A survey quadcopter stands on four straight legs that lean outwards by 22.5° from the body to its skids. Taking the skid's axis as datum, the body's underside is 405 mm higher. Along the leg's own axis, the lower fitting's floor is 11 mm from the skid's axis, and the upper fitting's floor is 14 mm short of the underside. Both fittings have 20.3 mm bores, the upper one gripping the last 55 mm, and a third clamp of the same bore slides on between them. In a hard landing on one skid, each leg takes 187 N straight up, 141 mm to the side of the upper fitting's mouth. Wet grass, knocks in vans and rough handling are normal. Yearly need: 400.

The fittings leave a plain round bar or tube of 20 mm. Its length is 405 / cos 22.5° − 11 − 14 = 413 mm.

Bending at the mouth of the upper fitting decides the section: 187 N × 141 mm = 26 N m. A 20 x 17 mm tube has a section modulus of 375 mm³, so the stress is 70 MPa, well below the yield of 6061-T6. The leg weighs 97 g. A 1 mm wall would carry the same load at 98 MPa, but it dents more easily under clamps and knocks, so I keep 1.5 mm.

Drawn tube is sawn to length and anodised. There are no holes: a cross hole would weaken the tube just where bending is greatest, and the third clamp has to slide along it during assembly.

The part in build123d (millimetres):

```python
"""Leg, drawn upright: z = 0 is its lower end, 11 mm along the leg from the skid's axis. ARM_Z, DECK_Z, BELLY_Z and SKID_Z are heights above the ground."""

import math
from build123d import *

ARM_Z = 446
PLATE_T = 2
BLOCK_H = 42
DECK_Z = ARM_Z - BLOCK_H / 2
BELLY_Z = DECK_Z - PLATE_T
SKID_Z = 18
GEAR_WALL = 1.5
LEG_D = 20
SPLAY = 22.5
LEG_FOOT = 11
LEG_HEAD = 14
LEG_L = (BELLY_Z - SKID_Z) / math.cos(math.radians(SPLAY)) - LEG_FOOT - LEG_HEAD
CUT = Mode.SUBTRACT
d = LEG_D
bore = LEG_D - 2 * GEAR_WALL
length = LEG_L

with BuildPart() as tube:
    with BuildSketch():
        Circle(d / 2)
        Circle(bore / 2, mode=CUT)
    extrude(amount=length)

result = tube.part
```
